- Encloses three servo motors behind the elbow of a painting robot and keeps solvent vapour away from them.
- Datum: the elbow housing's rear face, 470 mm across, with twelve M8 threads on a 442 mm circle.
- The gasket is 1.7 mm thick when squeezed.
- A round plate, 380 mm across, stands 15 mm proud of that face.
- The motors end 241 mm behind it. With plugs and cables they stay within a 300 mm circle.
- The inside is under air pressure, at most 0.05 MPa.
- Outside are paint mist and wipes with thinner; paint should find few ledges to collect on.
- The cover comes off for motor service.
- Yearly need: 600.

This is a deep, round shell with a stiff flange. At 600 a year I sand cast it in A356, round a standing core. Sheet would need a separate flange and a pressure-tight weld.

The shell is 250 mm deep with a 6 mm wall. With the gasket that leaves 4.7 mm behind the motors. Its mouth is about 402 mm wide and clears the 380 mm plate by 11 mm all round. From there the outside narrows from 414 to 352 mm, so the pattern draws and the dome has no ledge for paint. A 44 mm radius rounds the end.

Pressure pushes it off with about 6.2 kN, 510 N for each screw. The flat of the end has a radius of about 138 mm and sees at most 1.24 × 0.05 × (138/6)² = 33 MPa.

The flange is 14 mm thick. Its front is milled for the gasket and its back for the screw heads, up to a small step round the dome.

The part in build123d (millimetres):

```python
"""Rear cover. z = 0 is the flange's front, 1.7 behind the elbow housing's rear face; +z points away from the housing."""

import math
from collections import namedtuple
from types import SimpleNamespace as Sizes
from build123d import *

class R(float):
    """A corner's radius in an outline; a plain number in that place is a chamfer."""


Holes = namedtuple("Holes", "name places kind size depth spot", defaults=[None])  # spot: diameter and depth of the seat under a screw's head
BLIND = ("tap", "ream", "ream to the point")  # the other kinds of hole go through


def under(z, x=0, y=0):
    """A face that looks along -z."""
    return Pos(x, y, z) * Rot(180, 0, 0)


def circle_of(face, count, pcd, first=None):
    """Places evenly round a circle on a face; they straddle the x axis unless the first angle is given."""
    first = 180 / count if first is None else first
    return [face * Rot(0, 0, first + 360 * k / count) * Pos(pcd / 2, 0, 0) for k in range(count)]


PITCH = {3: 0.5, 4: 0.7, 5: 0.8, 6: 1, 8: 1.25, 10: 1.5, 12: 1.75, 16: 2}  # ISO 261
CLEAR = {3: 3.4, 4: 4.5, 5: 5.5, 6: 6.6, 8: 9, 10: 11, 12: 13.5, 16: 17.5}  # ISO 273
DRILL_POINT = 118
REAM_STOCK = 0.25
CAST_STOCK = 3
REAR_COVER = Sizes(d=470, flange=14, opening=396, screws=(12, 442, 8, 25), wall=6, length=250, neck=207, tail=176, end=44)


def sketch(points, plane=Plane.XZ):
    """A closed outline through (u, v) or (u, v, corner)."""
    with BuildSketch(plane) as s:
        Polygon(*[p[:2] for p in points], align=None)
        for u, v, corner in (p for p in points if len(p) > 2):
            vertex = s.vertices().sort_by_distance((u, v, 0))[0]
            fillet(vertex, corner) if isinstance(corner, R) else chamfer(vertex, corner)
    return s.sketch


def spun(points, at=Pos()):
    """An outline of (radius, z) turned about z, at a place."""
    with BuildPart() as p:
        revolve(sketch(points), Axis.Z)
    return at * p.part


def thread_of(size):
    return size if isinstance(size, tuple) else (size, PITCH[size])


def drill_of(h):
    """The drill of a row of holes, and how deep its full diameter goes."""
    if h.kind.startswith("tap"):
        d, pitch = thread_of(h.size)
        return round((d - pitch) * 20) / 20, h.depth + 2 * pitch * (h.kind == "tap")
    if h.kind.startswith("ream"):
        return round(h.size) - REAM_STOCK, h.depth + (h.kind == "ream")
    return CLEAR[h.size], h.depth


def drill(*rows):
    """Cuts rows of holes in the piece that is being built."""
    for h in rows:
        d, deep = drill_of(h)
        size = d if h.kind == "clear" else thread_of(h.size)[0] if h.kind.startswith("tap") else h.size
        mouth = [(0, 3), (h.spot[0] / 2, 3), (h.spot[0] / 2, -h.spot[1]), (size / 2, -h.spot[1])] if h.spot else [(0, 0.2), (size / 2, 0.2)]
        if h.kind in BLIND:
            end = [(size / 2, -h.depth), *((d / 2, -z) for z in sorted({h.depth, deep})), (0, -deep - d / 2 / math.tan(math.radians(DRILL_POINT / 2)))]
        else:
            end = [(size / 2, -h.depth - 0.2), (0, -h.depth - 0.2)]
        tool = spun(mouth + end)
        add([at * tool for at in h.places], mode=Mode.SUBTRACT)


def cover_holes(s):
    return [Holes("cover screws", circle_of(under(0), *s.screws[:2]), "clear", s.screws[2], s.flange)]


def cover_flange_outline(s, neck):
    """A motor cover's flange: its back is faced for the screws' heads, up to a step round the dome."""
    return [(0, 0), (s.d / 2, 0), (s.d / 2 - 0.4, s.flange), (neck + 3, s.flange), (neck + 3, s.flange + CAST_STOCK), (neck - 6, s.flange + 12), (0, s.flange + 12)]


def rear_dome(wall=0):
    s = REAR_COVER
    start = -4 if wall else 5
    return spun([(0, start), (s.neck - wall + 0.3 * bool(wall), start), (s.neck - 8 - wall, 110, R(400 - wall)), (s.tail - wall, s.length - wall, R(s.end - wall)), (0, s.length - wall)])


with BuildPart() as p:
    add(rear_dome())
    revolve(sketch(cover_flange_outline(REAR_COVER, REAR_COVER.neck)), Axis.Z)
    add(rear_dome(REAR_COVER.wall), mode=Mode.SUBTRACT)
    drill(*cover_holes(REAR_COVER))

result = p.part
```
